- Lower half of a clamp that grips nine leads where they enter a rover's electronics shelf, so that a tug never reaches a plug.
- Datum: the clamp's middle on the shelf's top; y points to the rear, the way the leads run.
- Lead centres lie 35 mm up. Position x and diameter: -31, 3; -24, 4; -16, 4; -8, 5; 1, two of 2; 9, 4; 16.5, two of 2; 24.5, 4.5; 32, three of 1.4 mm.
- The upper half is a bar, 86 x 12 x 7 mm, with 2.9 mm tapping screws at x ±39 that reach 9 mm down into this part.
- The shelf is 9 mm plywood. A circuit board begins at y 20.
- Tug: 50 N forward on one lead.
- Damp air; one a year.

Nine leads of different sizes call for a row of half-round ways, which printing gives at no extra effort. PETG is tough enough to take screws directly. Each way is 0.3 mm narrower than its lead, so the closed clamp squeezes it. That alone doesn't hold the tug: between its screws, 78 mm apart, the 7 mm bar (PETG, 2000 MPa) bows by those 0.3 mm under some 33 N in all, or 4 N a lead, and with friction of 0.4 on both sides a lead near the middle holds about 3 N of the 50. So each lead also gets a 2.5 mm cable tie, drawn tight round it close behind the closed clamp, head up, and a forward tug stops against the rear face. Drawn to 25 N, about a third of the 80 N that such a tie bears, it presses on its lead with 2π x 25 = 157 N in all, and with the same friction of 0.4 it holds 63 N.

The body is an arch, 86 mm long and 12 mm thick, with two 9 mm legs. A 50 N tug at 35 mm height gives 1.75 N m; on an outermost lead, nine tenths of that fall on the nearer leg, or 7 MPa, which PETG bears easily. It is printed on its front face, so that pull runs along the layers and the ways come out round.

A 4 mm foot reaches back to y 16, clear of the circuit board, and takes two tapping screws into the shelf at y 11. A forward tug tips the clamp about its front edge, 17 mm from them, so each screw holds about 50 N. Pilot holes of 2.4 mm, 11 mm deep, take the bar's screws.

The part in build123d (millimetres):

```python
"""Entry clamp. A cable tie round each lead, close behind the rear face, stops a forward tug."""

from build123d import *

CLEAR = {2.2: 2.6, 2.9: 3.2, 3: 3.4, 4: 4.5, 5: 5.5}  # clearance holes
FLANGE_T = 4
ENTRY_WAYS = {"radio": (-31, 3, 1), "camera": (-24, 4, 1), "mast stop": (-16, 4, 1), "lidar data": (-8, 5, 1), "valve": (1, 2, 2), "lidar power": (9, 4, 1),
              "pump": (16.5, 2, 2), "depth camera": (24.5, 4.5, 1), "servo": (32, 1.4, 3)}
ENTRY_L = 86
GRIP_H = 35
GRIP_T = 12
GRIP_FOOT = 10
GRIP_SQUEEZE = 0.3
GRIP_PILOT = 2.4


def block(x, y, z, mode=Mode.ADD):
    """A box between two values on each axis."""
    with Locations((sum(x) / 2, sum(y) / 2, sum(z) / 2)):
        Box(abs(x[1] - x[0]), abs(y[1] - y[0]), abs(z[1] - z[0]), mode=mode)


def rod(d, start, end, mode=Mode.ADD):
    """A cylinder from one point to another."""
    way = Vector(end) - Vector(start)
    with Locations(Plane(Vector(start), z_dir=way)):
        Cylinder(d / 2, way.length, align=(Align.CENTER, Align.CENTER, Align.MIN), mode=mode)


def hole(d, start, end):
    rod(d, start, end, Mode.SUBTRACT)


def both(size):
    return -size, size


def mirrored(half):
    """A whole outline from its right half."""
    return [*half, *((-c[0], *c[1:]) for c in reversed(half) if c[0])]


def outline(corners, plane=Plane.XY):
    """A sketch through corners (u, v) or (u, v, radius)."""
    points = [c[:2] for c in corners]
    if sum(a[0] * b[1] - a[1] * b[0] for a, b in zip(points, points[1:] + points[:1])) < 0:
        points.reverse()
    with BuildSketch(plane) as sketch:
        Polygon(*points, align=None)
        for u, v, radius in (c for c in corners if len(c) == 3):
            fillet(sketch.vertices().sort_by_distance((u, v, 0))[0], radius)
    return sketch.sketch


def slab(corners, axis, span, mode=Mode.ADD):
    """An outline extruded between two values along x (corners y, z), y (corners x, z) or z (corners x, y)."""
    plane = {"x": Plane.YZ.offset(min(span)), "y": Plane.XZ.offset(-max(span)), "z": Plane.XY.offset(min(span))}[axis]
    extrude(outline(corners, plane), amount=abs(span[1] - span[0]), dir=plane.z_dir, mode=mode)


def oblong(u, v, radius):
    """The corners of a rounded rectangle."""
    return [(u[0], v[0], radius), (u[1], v[0], radius), (u[1], v[1], radius), (u[0], v[1], radius)]


GRIP_FEET = [(x, (GRIP_T + GRIP_FOOT) / 2) for x in both(15)]


def grip_screws(length):
    return [(x, 0) for x in both(length / 2 - 4)]


def grip_ways(ways):
    """The ways between a clamp and its bar, narrower than their leads."""
    with BuildSketch(Plane.XZ) as sketch:
        for x, d, count in ways.values():
            with Locations((x, GRIP_H)):
                if count > 1:
                    SlotOverall(count * d, d - GRIP_SQUEEZE)
                else:
                    Circle((d - GRIP_SQUEEZE) / 2)
    return sketch.sketch


ways = ENTRY_WAYS
length = ENTRY_L

x, y = length / 2, GRIP_T / 2
with BuildPart() as clamp:
    block(both(x), both(y), (0, GRIP_H))
    slab(oblong(both(x - 9), (FLANGE_T + 2, GRIP_H - 10), 4), "y", both(y), Mode.SUBTRACT)
    slab(mirrored([(x - 6, y), (x - 6, y + GRIP_FOOT, 3)]), "z", (0, FLANGE_T))
    extrude(grip_ways(ways), amount=y, both=True, mode=Mode.SUBTRACT)
    for u, v in GRIP_FEET:
        hole(CLEAR[2.9], (u, v, 0), (u, v, FLANGE_T))
    for u, v in grip_screws(length):
        hole(GRIP_PILOT, (u, v, GRIP_H), (u, v, GRIP_H - 11))

result = clamp.part
```
